A 2 kg open transformer stands on the mounting plate of a closed cabinet, in 40 °C air without a fan, and needs a foot that carries its steel core, bonds it electrically and lets air reach its underside. The core's underside is 84 mm wide and 43 mm deep, with 3 mm radii along its two 43 mm edges; four M4 screws on 64 x 64 mm, centred under it, are driven straight down past a coil that reaches 27.5 mm to each side of centre and up to 35.7 mm to front and back. Wires may be pulled forwards or backwards with 60 N, 73 mm above the core's underside; the foot may be up to 95 mm wide and 115 mm deep, and 20,000 are needed a year.

The screws have to land beside the core and clear of the coil, so I use one stamped plate, 84 x 76 mm, with flat ears in front and behind. It is 1.5 mm galvanised strip, welded to the core, which also bonds the two.

- **Middle:** raised 3 mm for air under the core. It is 73 mm wide, so flat core is left beside its edges for the welds.
- **Windows:** four, 11 x 9 mm, cut through the bends. They open 4 mm beyond the core's faces, where the air can rise.
- **Side notches:** these run 0.9 mm past the bends, so the ears stay flat to their full width.
- **Slots:** 4.8 x 8 mm, 64 x 63 mm apart, long in depth to allow for drilling errors.

The wire pull loads one pair of screws with 60 x 78 / 64 = 73 N. At 11.5 mm from the bend, the two 14 mm strips outside the windows see 73 x 11.5 / 10.5 = 80 MPa, which is low for steel.

The part in FreeCAD (millimetres):

```python
"""Foot plate. z = 0 is the face of the mounting plate; the core's underside lies at CORE_Z, 4.5 mm above it."""

import FreeCAD as App
import Part
from FreeCAD import Vector
from math import radians, tan

FOOT_T, FOOT_W, FOOT_D, FOOT_R = 1.5, 84, 76, 0.8
SADDLE_W, SADDLE_D, SADDLE_RISE = 73, 41, 3
STEP_ANGLE, STEP_R = 55, 1.2
EAR_Y = 25.5
VENT_X, VENT_W, VENT_L = 17, 11, 9
FIX_X, FIX_Y, FIX_W, FIX_L = 64, 63, 4.8, 8  # the slots take M4 screws on 64 x 64
CORE_Z = FOOT_T + SADDLE_RISE


def round_at(solid, radius, *corners):
    edges = []
    for e in solid.Edges:
        c = e.CenterOfMass
        if any(Vector(c.x, abs(c.y), c.z).distanceToPoint(Vector(0, y, z)) < 0.001 for y, z in corners):
            edges.append(e)
    return solid.makeFillet(radius, edges)


def foot_section():
    half = radians(STEP_ANGLE / 2)
    knee = SADDLE_D / 2 + (STEP_R + FOOT_T) * tan(half)
    ankle = knee + SADDLE_RISE / tan(radians(STEP_ANGLE))
    under = FOOT_T * tan(half)
    side = [(knee - under, SADDLE_RISE), (ankle - under, 0), (FOOT_W, 0),
            (FOOT_W, FOOT_T), (ankle, FOOT_T), (knee, CORE_Z)]
    points = side + [(-y, z) for y, z in reversed(side)]
    points.append(points[0])
    wire = Part.makePolygon([Vector(-FOOT_W / 2, y, z) for y, z in points])
    section = Part.Face(wire).extrude(Vector(FOOT_W, 0, 0))
    section = round_at(section, STEP_R, (knee - under, SADDLE_RISE), (ankle, FOOT_T))
    return round_at(section, STEP_R + FOOT_T, (knee, CORE_Z), (ankle - under, 0))


def block(x, y, width, length):
    return Part.makeBox(width, length, CORE_Z, Vector(x - width / 2, y - length / 2, 0))


def slot(x, y):
    r = FIX_W / 2
    s = FIX_L / 2 - r
    wire = Part.Wire([
        Part.LineSegment(Vector(x + r, y - s, 0), Vector(x + r, y + s, 0)).toShape(),
        Part.Arc(Vector(x + r, y + s, 0), Vector(x, y + s + r, 0), Vector(x - r, y + s, 0)).toShape(),
        Part.LineSegment(Vector(x - r, y + s, 0), Vector(x - r, y - s, 0)).toShape(),
        Part.Arc(Vector(x - r, y - s, 0), Vector(x, y - s - r, 0), Vector(x + r, y - s, 0)).toShape(),
    ])
    return Part.Face(wire).extrude(Vector(0, 0, CORE_Z))


plan = block(0, 0, FOOT_W, FOOT_D)
for i in (-1, 1):
    plan = plan.cut(block(i * FOOT_W / 2, 0, FOOT_W - SADDLE_W, 2 * EAR_Y))
    for j in (-1, 1):
        plan = plan.cut(block(i * VENT_X, j * (EAR_Y - VENT_L / 2), VENT_W, VENT_L))
plan = plan.removeSplitter()
plan = plan.makeFillet(FOOT_R, [e for e in plan.Edges if e.BoundBox.ZLength > CORE_Z / 2])
for i in (-1, 1):
    for j in (-1, 1):
        plan = plan.cut(slot(i * FIX_X / 2, j * FIX_Y / 2))

result = foot_section().common(plan).removeSplitter()
Part.show(result)
```
